Rack posts are not all the same distance apart, and this bracket has to make up the difference. It joins the rear of a slide's fixed member to the rear post.

From the fixed member's front end (y = 0, rearward), the post's front face lies anywhere from y = 396 to 496. The member ends at y = 400, is 45 mm high, and has one M4 screw for the bracket at y = 365, at mid-height. Another bracket occupies it up to y = 137.

With x = 0 at the member's back, the post's 9.5 mm square holes are at x = −12.7, 15.875 mm above and below mid-height. M6 screws come from behind the post, and there is no room to hold nuts. The post's inner edge is at x = −5.15. Stay within 44.45 mm of height at the post.

Load: 80 N up or down at the post. Quantity: 50,000 a year, for dry rooms.

Stepless adjustment over 100 mm with one screw points to a long slot. Mine lets the screw move 158 mm, so the ear's face can stand from y = 375.5 to 533.5. Tightening the nut clamps the two webs, and friction holds the setting.

One screw cannot resist tilting, so the bracket is a channel whose 184 mm flanges wrap the member. At the farthest post 96 mm of them are still engaged.

The ear lies flat on the post's front face. Two collars are drawn out of it and tapped M6, so no nuts are needed. They stand 1.8 mm high and 7.5 mm wide, and enter the square holes. With the sheet they give 3.3 mm of thread.

The sheet is 1.5 mm DC01, which draws well into collars. A progressive die makes the piece, and the threads are masked for the powder coat. There is also a 3 mm hole near the front end.

The model, in CadQuery:

```python
"""Rear bracket."""

import cadquery as cq

HEIGHT = 45
M4_HOLE = 4.5
SHEET, BEND_R, CORNER = 1.5, 1.5, 3
BRACKET_HALF, FLANGE_X, FLANGE_CORNER, RELIEF = HEIGHT / 2 + 0.35 + SHEET, 11, 1, 2
EAR_H = 44
EAR_HOLE_X = -12.7
EAR_PITCH = 31.75
EAR_TIP_X, RELIEF_Z = EAR_HOLE_X - 8.75, BRACKET_HALF - SHEET - BEND_R
THREAD = 6
EAR_COLLAR = 1.8
EAR_ZS = (EAR_PITCH / 2, -EAR_PITCH / 2)
REAR_BRACKET = (388.5, 380, 196)
DEPTH_SLOT, HANG_HOLE, HANG_HOLE_Y = (220, 378), 3, 202

ear_y, near, far = REAR_BRACKET
OUTER_R = BEND_R + SHEET

# ear, bent out of the web
ear = (
    cq.Workplane("XY")
    .moveTo(0, near)
    .lineTo(0, ear_y - OUTER_R)
    .tangentArcPoint((-OUTER_R, ear_y), relative=False)
    .lineTo(EAR_TIP_X, ear_y)
    .lineTo(EAR_TIP_X, ear_y - SHEET)
    .lineTo(-OUTER_R, ear_y - SHEET)
    .tangentArcPoint((-SHEET, ear_y - OUTER_R), relative=False)
    .lineTo(-SHEET, near)
    .close()
    .extrude(EAR_H / 2, both=True)
    .edges("|Y and <X")
    .fillet(CORNER)
)

# reliefs at the ends of the flanges
reliefs = (
    cq.Workplane("YZ")
    .pushPoints([(near + RELIEF / 2, z) for z in (RELIEF_Z + RELIEF, -RELIEF_Z - RELIEF)])
    .slot2D(3 * RELIEF, RELIEF, 90)
    .extrude(-SHEET)
)

# channel: the web and its two flanges
channel = (
    cq.Workplane("XZ", origin=(0, far, 0))
    .moveTo(-SHEET, 0)
    .lineTo(-SHEET, RELIEF_Z)
    .tangentArcPoint((BEND_R, BRACKET_HALF), relative=False)
    .lineTo(FLANGE_X, BRACKET_HALF)
    .lineTo(FLANGE_X, BRACKET_HALF - SHEET)
    .lineTo(BEND_R, BRACKET_HALF - SHEET)
    .tangentArcPoint((0, RELIEF_Z), relative=False)
    .lineTo(0, 0)
    .close()
    .extrude(far - near)
    .mirror("XY", union=True)
    .edges("|Z and >X")
    .fillet(FLANGE_CORNER)
)

# slot and hanging hole along the middle of the web
slot = (
    cq.Workplane("YZ")
    .center(sum(DEPTH_SLOT) / 2, 0)
    .slot2D(DEPTH_SLOT[1] - DEPTH_SLOT[0] + M4_HOLE, M4_HOLE)
    .extrude(SHEET, both=True)
)
hang_hole = (
    cq.Workplane("YZ")
    .center(HANG_HOLE_Y, 0)
    .circle(HANG_HOLE / 2)
    .extrude(SHEET, both=True)
)

# tapped collars, drawn out of the sheet on the outer side of the ear
ear_face = cq.Workplane("XZ", origin=(EAR_HOLE_X, ear_y, 0)).pushPoints([(0, z) for z in EAR_ZS])
collars = ear_face.circle((THREAD + SHEET) / 2).extrude(-EAR_COLLAR)
threads = (
    cq.Workplane("XZ", origin=(EAR_HOLE_X, ear_y, 0))
    .pushPoints([(0, z) for z in EAR_ZS])
    .circle(THREAD / 2)
    .extrude(EAR_COLLAR + SHEET, both=True)
)

result = (
    ear.cut(reliefs)
    .union(channel)
    .cut(slot)
    .cut(hang_hole)
    .union(collars)
    .cut(threads)
)
```
